Fingers squeeze this part against the grip of a kitchen hand spray to push in a valve stem. With the datum where the stem's axis crosses the grip's, the pivot is a 3 mm pin 12.5 mm outward and 12.5 mm down, in a slot 7.5 mm wide that starts 2.5 mm outward and has its roof 7.3 mm down; the stem's domed end lies 24.2 mm outward when open, 2.5 mm more when shut, and resists with up to 137 N. The grip rises alongside with a radius of 13 mm, growing to 15 mm above 130 mm, and 135 mm up a 2 mm wire loop must catch the part and hold it squeezed. It should need no more than 25 N at its middle, open no further than about 14 degrees, and stand 300 N inward or outward; it is wet all day, and 3,000 are made a year.

A bent rod can do all of this without a press tool. I use 10 mm cold-drawn stainless 304, polished: it is strong enough at the pivot and round under the fingers. It needs a slot 10.5 mm wide, not 7.5 mm, and its pivot 14 mm down, not 12.5 mm.

From the pivot the rod runs outward, turns up round a heel with an inside radius of 8 mm, and follows the grip to 143 mm above the stem. The middle is then 86 mm from the pivot and the stem 14 mm, so 137 N becomes 137 x 14 / 86 = 22 N at the hand. With a heel of 10 mm inside radius, one diameter, the stem would bear in the bend and be pushed about 0.35 mm too far. A tail reaches 8.5 mm behind the pivot and meets the slot's roof at about 14 degrees, which is the stop. Near the top a milled notch 0.7 mm deep lets the loop click in.

Squeezed hard, the rod lies on the grip about 65 mm up, near the middle of the hand. Forced outward, it yields at the pivot hole at about 93 x 300 / 86 = 320 N, so it stands the 300 N. That sets the rod's size: 7 mm rod would run in the 7.5 mm slot, but it would yield at about 28 x 300 / 84 = 100 N and miss the need by two thirds.

The thicker rod has its inner face where the 7 mm rod would have it, and grows outward and downward. I therefore ask the designer of the valve block for a slot 10.5 mm wide, with its roof where it is and the pivot and the block's underside 1.5 mm lower, and the designer of the loop for 3 mm more reach. The lever doesn't fit without these changes.

The model, in CadQuery, has the pivot at its lower place:

```python
"""Gun lever."""

import math

import cadquery as cq

PIVOT_X = 12.5
PIVOT_Z = -14  # 1.5 lower than in the brief, as asked of the valve block
PIVOT_D = 3
LEVER_D, LEVER_R, LEVER_TAIL, LEVER_FOOT, LEVER_LEAN, LEVER_BACK = 10, 13, 8.5, 12.3, 10, 16  # the stem bears just above the heel's bend
LEVER_KNEE_R, LEVER_SHANK, LEVER_REACH, LEVER_TIP, LEVER_END = 60, 47.6, 58, 14, 1.2
NOTCH_D, NOTCH_DEPTH = 4, 0.7  # the loop clicks into it
LOOP_Z = 135


def bend(radius, start, end):
    """Step from end to end of an arc that turns from one heading to another."""
    a, b = math.radians(start), math.radians(end)
    r = math.copysign(radius, end - start)
    return r * (math.sin(b) - math.sin(a)), r * (math.cos(a) - math.cos(b))


def lever_path():
    shank = 90 + LEVER_LEAN
    reach = shank - LEVER_BACK
    return (
        cq.Workplane("XZ")
        .moveTo(PIVOT_X - LEVER_TAIL, PIVOT_Z)
        .lineTo(PIVOT_X - LEVER_TAIL + LEVER_FOOT, PIVOT_Z)
        .tangentArcPoint(bend(LEVER_R, 0, shank))
        .polarLine(LEVER_SHANK, shank)
        .tangentArcPoint(bend(LEVER_KNEE_R, shank, reach))
        .polarLine(LEVER_REACH, reach)
        .tangentArcPoint(bend(LEVER_KNEE_R, reach, 90))  # the tip stands square to the loop, which is then on dead centre
        .polarLine(LEVER_TIP, 90)
        .wire()
    )


def notch_floor():
    return lever_path().vertices(">Z").val().X + LEVER_D / 2 - NOTCH_DEPTH


lever = (
    cq.Workplane("YZ", origin=(PIVOT_X - LEVER_TAIL, 0, PIVOT_Z))
    .circle(LEVER_D / 2)
    .sweep(lever_path())
    .faces("%PLANE")
    .edges()
    .chamfer(LEVER_END)
)
notch = (
    cq.Workplane("XZ")
    .center(notch_floor() + NOTCH_D / 2, LOOP_Z)
    .circle(NOTCH_D / 2)
    .extrude(LEVER_D, both=True)
)
pivot = (
    cq.Workplane("XZ")
    .center(PIVOT_X, PIVOT_Z)
    .circle(PIVOT_D / 2 + 0.1)
    .extrude(LEVER_D, both=True)
)

result = lever.cut(notch).cut(pivot)
```
